- Sets how deep a milling machine's quill can drill. A block on the quill comes down onto the top of this part.
- It runs on an upright screw, M12 x 1, and a separate lock nut is tightened against it from below.
- The operator turns it by hand and must be able to set depth to 0.05 mm.
- Datum: the screw's axis. The screw stands in a recess 40 wide, whose floor is 18 behind the axis; the front is open. A scale begins 21 to the left, and the top edge of this part is read against it.
- Load: 100 N on the quill's lever, at 197 mm, over a pinion of 13.5 radius gives 1,460 N downward.
- Oily fingers, coolant and chips.
- Quantity: 300 a year.

One turn on the M12 x 1 screw moves the nut 1 mm, so twenty marks round its rim read 0.05 mm each. On a 32 mm diameter they stand 5 mm apart, which is easy to see and to split by eye. The marks are milled 5 mm down from the top, the edge that is read against the scale.

The 32 mm diameter also fits the recess, with 2 mm to its floor and 4 mm to each side. A much larger nut would rub.

It is 18 mm high, which gives fingers room. The marks are only 0.3 mm deep, and if the 13 mm of rim below them were smooth chrome, oily fingers would slip when they hold the nut against its lock nut. So the lowest 12 mm of the rim have a straight knurl of 1 mm pitch, 0.45 mm deep, whose ridges lie across the pull of the fingers. It is cut, not rolled, so the rim doesn't grow and the 2 mm to the recess's floor stay free. The thread hardly notices the load: 1,460 N over half of its 12 mm cylinder is 1,460 / (0.5 x 3.14 x 12 x 18) = 4 N/mm2. So strength doesn't choose the steel, and I take a free-cutting grade that turns and taps cleanly, chromed against coolant. A 1 mm chamfer breaks the top edge.

The model, in build123d:

```python
"""Stop nut. Twenty divisions of 0.05 on a thread M12 x 1."""

from build123d import *

FLOOR = Location()
ADD = Mode.ADD
CUT = Mode.SUBTRACT


def way_of(place):
    return Plane(place).z_dir


def ring_of(count, r, z=0, start=0):
    return [Rot(0, 0, start + 360 * k / count) * Pos(r, 0, z) for k in range(count)]


def outline(points, plane=Plane.XY):
    """A closed sketch through corners (u, v) or (u, v, radius)."""
    with BuildSketch(plane) as sketch:
        Polygon(*[p[:2] for p in points], align=None)
        for u, v, radius in (p for p in points if len(p) > 2 and p[2]):
            fillet(sketch.vertices().sort_by_distance((u, v, 0))[0], radius)
    return sketch.sketch


def rods(places, d, start, end, mode=ADD):
    """A cylinder along the z of each place."""
    with Locations(*[p * Pos(0, 0, (start + end) / 2) for p in places]):
        Cylinder(d / 2, abs(end - start), mode=mode)


def turned(points, place=FLOOR, mode=ADD):
    """A profile of (radius, z) revolved about the z of a place."""
    plane = Plane(place * Plane.XZ.location)
    revolve(outline(points, plane), Axis(place.position, way_of(place)), mode=mode)


with BuildPart() as nut:
    turned([(6, 0), (16, 0), (16, 17), (15, 18), (6, 18)])
    rods(ring_of(20, 16.2), 1, 13, 18, CUT)
    rods(ring_of(100, 16), 0.9, -1, 12, CUT)  # straight knurl, cut

result = nut.part
```
